Three copper segments, 0.4 mm thick, form a small motor's commutator. They need an insulating core on the shaft. Datum: a plane 1.1 mm behind the end of the neighbouring insulator's neck, sizes running rearward.

- Outside of the segments: 4.4 mm. They start at 0.8 mm and are 5.2 mm long. For their first 1 mm they are only a tag 0.8 mm wide, bent outward; behind it, each spans 104°.
- A nylon ring of 4.31 mm bore, lying from 0.5 to 3.2 mm, clamps them.
- Brushes run from 3.55 to 5.35 mm.
- Shaft: a 2.00 mm land reaches back to 1.65 mm; behind it, 1.96 mm.
- The 3.8 mm neck has a timing slot 1 mm wide and 0.8 mm deep, on one side only, midway between two of the core's three teeth. Segments are centred midway between the core's teeth.
- A washer lies at 6.15 mm.
- Tags are soldered in place. Speed reaches 8,750 rpm.

Make 500,000 a year.

Soldering decides the material. The iron heats tags that lie against this part, and the segments' seat must not give way. Glass-filled PPS keeps its shape and its size, on which the ring's grip depends. It is injection moulded.

The barrel is 3.6 mm in diameter, which brings the segments to 4.4 mm. A collar at full diameter stops them and seats the ring's front, with slots 1.1 mm wide for the tags. Behind it, three ribs 0.3 mm wide keep the segments apart.

The bore is only 0.02 mm tight on the shaft's land, because filled plastic stretches little, and it opens toward the front. A neck 1.1 mm long meets the insulator. Its key, 0.9 mm wide and 0.7 mm deep, sets the segments' angle to the teeth.

CAD program (build123d, mm):

```python
"""Commutator hub. Z runs rearward from the collar; the key in the insulator's neck times the segments to the teeth."""

from build123d import *

PRESS_FILLED = 0.02  # glass-filled plastic stretches little
LEAD_IN = 0.3
EDGE_BREAK = 0.15
DIMPLE_AT = -3.5
MAGNET_LENGTH = 12
BUSH_LENGTH = 2
SHAFT_D = 2
SHIM_THICKNESS = 0.25
END_FLOAT = 0.3
REAR_BUSH_AT = -25.4
POLES, LAMINATIONS, LAMINATION_THICKNESS = 3, 18, 0.5
PEG_PLAY = 0.1
NECK_D = 3.8
NECK_HEIGHT = 1.75
TIMING_KEY_WIDTH, TIMING_KEY_DEPTH = 1, 0.8
STACK_LENGTH = LAMINATIONS * LAMINATION_THICKNESS
STACK_MIDDLE_AT = DIMPLE_AT - MAGNET_LENGTH / 2
STACK_AT = STACK_MIDDLE_AT - STACK_LENGTH / 2
COMMUTATOR_D = 4.4
SEGMENT_THICKNESS = 0.4
HUB_D = COMMUTATOR_D - 2 * SEGMENT_THICKNESS
HUB_COLLAR, HUB_NECK, HUB_RIB = 0.8, 1.1, 0.3
TAG_WIDTH = 0.8
TAG_REACH = 4.4
TAG_NECK = 1
TAG_PLAY = 0.3
RING_D = 5.8
RING_LENGTH = 2
HUB_AT = STACK_AT - NECK_HEIGHT - HUB_NECK
HUB_LENGTH = HUB_AT - (REAR_BUSH_AT + BUSH_LENGTH + END_FLOAT / 2 + SHIM_THICKNESS)
UP = (Align.CENTER, Align.CENTER, Align.MIN)
DOWN = (Align.CENTER, Align.CENTER, Align.MAX)
OUTWARD = (Align.MIN, Align.CENTER)


def tag_slots(start, height):
    """The ways for the segments' three tags in the hub's collar."""
    with BuildPart() as slots:
        with BuildSketch(Plane.XY.offset(start)):
            with PolarLocations(0, POLES, 180):
                Rectangle(TAG_REACH, TAG_WIDTH + TAG_PLAY, align=OUTWARD)
        extrude(amount=height)
    return slots.part


bore = SHAFT_D - PRESS_FILLED
with BuildPart() as hub:
    # a collar seats the ring and stops the segments; behind it, three ribs keep them apart
    Cylinder(COMMUTATOR_D / 2, HUB_COLLAR + SEGMENT_THICKNESS + RING_LENGTH, align=UP)
    with BuildSketch(Plane.XY.offset(HUB_COLLAR + TAG_NECK - TAG_PLAY / 2)):
        Circle(RING_D / 2)
        with PolarLocations(0, POLES):
            Rectangle(COMMUTATOR_D, HUB_RIB, align=OUTWARD, mode=Mode.SUBTRACT)
    extrude(amount=RING_LENGTH, mode=Mode.SUBTRACT)
    add(tag_slots(HUB_COLLAR, TAG_NECK), mode=Mode.SUBTRACT)
    # barrel, neck and key
    Cylinder(HUB_D / 2, HUB_LENGTH, align=UP)
    Cylinder(NECK_D / 2, HUB_NECK, align=DOWN)
    with BuildSketch(Plane.XY.offset(-HUB_NECK)):
        Rectangle(NECK_D, TIMING_KEY_WIDTH - PEG_PLAY, align=(Align.MAX, Align.CENTER))
        Circle(NECK_D / 2, mode=Mode.INTERSECT)
    extrude(amount=PEG_PLAY - TIMING_KEY_DEPTH)
    chamfer(hub.edges().group_by(Axis.Z)[0].filter_by(Axis.X), LEAD_IN)
    # the bore opens toward the key
    Hole(bore / 2)
    with Locations((0, 0, -HUB_NECK)):
        Cone(bore / 2 + EDGE_BREAK, bore / 2, 2 * LEAD_IN, align=UP, mode=Mode.SUBTRACT)
        Cylinder(bore / 2 + EDGE_BREAK, TIMING_KEY_DEPTH, align=DOWN, mode=Mode.SUBTRACT)

result = hub.part
```
